- Half of a fixed blade ring between two spinning rows of a turbomolecular pump. Two halves meet round the rotor.
- Quantity: 3,600 a year.
- Datum: the plane on which its rim rests; heights in mm.
- Rotor: 56.5 mm neck inside the ring. Row below ends at -0.75, row above starts at 3.75. Rows are 83 across the tips, with blades at 20° to 25° whose upper edges lead clockwise.
- The halves must slide in sideways between these rows.
- Rim support: a ring of 84.5 bore below and a spacer of 84.5 bore above. The spacer's lip, 89 bore, surrounds the rim.
- Running gaps of 0.5 mm or more are needed all round. Gas must not fly straight back past the rotor's tips.
- Clean high vacuum, with only slow venting at speed.

Thousands of thin, equal pieces suit a press tool, so each half is stamped from 0.5 mm 5052-H32 sheet: slit, folded and blanked. This alloy folds without cracking.

A half carries 14 blades, folded up by 20° and leaning against the rotor's. Each hangs on a 1.2 mm spoke between an inner and an outer rim. Slits of 0.5 mm free its other three sides.

The blades rise to about 2.9 mm at their outer ends, which leaves nearly 0.9 mm under the row above. The 58 mm inner bore clears the rotor's neck by 0.75 mm.

The outer rim is 88.7 mm across, so it drops inside the 89 mm lip and is clamped over about 2 mm. It reaches in to 82 mm, past the 83 mm rotor tips, and so covers the open gap round them.

The model, in CadQuery:

```python
"""Lower stator."""

import math
import cadquery as cq

STACK_D = 92
TIP_D = 83
LOWER_STATOR = (3, 20, 62, 28)
STATOR_D, STATOR_RIM, SHEET, SPOKE, SLIT = 88.7, 2, 0.5, 1.2, 0.5
STATOR_TIP_D = TIP_D - 1  # the outer rim covers the gap round the rotor's tips, so no gas flies straight back


def stator_cell(row, inset):
    """The window beside one spoke; with an inset, the flat blade in it, which hangs on the spoke."""
    pitch = math.radians(360 / row[3])
    inner, outer = row[2] / 2 + inset, STATOR_TIP_D / 2 - inset
    free_edge = [(r * math.cos(pitch - inset / r), r * math.sin(pitch - inset / r)) for r in (outer, inner)]
    return [(inner, SPOKE + inset / 2), (outer, SPOKE + inset / 2), *free_edge]


def bend_allowance(row):
    return math.radians(row[1]) * (1 + 0.38) * SHEET


row = LOWER_STATOR

_, angle, root_d, count = row
flat = stator_cell(row, SLIT)
(inner, hinge_y), (outer, _) = flat[:2]

bend = (
    cq.Workplane("XZ", origin=(0, hinge_y, 0))
    .moveTo((inner + outer) / 2, SHEET / 2)
    .rect(outer - inner, SHEET)
    .revolve(angle, (0, 2 * SHEET), (1, 2 * SHEET))
)
blade = (
    cq.Workplane("XY")
    .polyline([*flat[:2], *[(x, y - bend_allowance(row)) for x, y in flat[2:]]])
    .close()
    .extrude(SHEET)
    .rotate((0, hinge_y, 2 * SHEET), (1, hinge_y, 2 * SHEET), angle)
    .union(bend)
)

# the window leaves the strip between the spoke and the blade's bend
cell = stator_cell(row, 0)
window = (
    cq.Workplane("XY")
    .polyline([cell[0], (inner, SPOKE), flat[0], flat[1], (outer, SPOKE), *cell[1:]])
    .close()
    .extrude(SHEET)
)

stator = (
    cq.Workplane("XY")
    .circle(STATOR_D / 2)
    .circle(root_d / 2 - STATOR_RIM)
    .extrude(SHEET)
    .cut(cq.Workplane("XY").center(0, -STACK_D / 2).rect(STACK_D, STACK_D).extrude(SHEET))
)
for i in range(count // 2):
    turn = i * 360 / count
    stator = stator.cut(window.rotate((0, 0, 0), (0, 0, 1), turn))
    stator = stator.union(blade.rotate((0, 0, 0), (0, 0, 1), turn))

result = stator
```
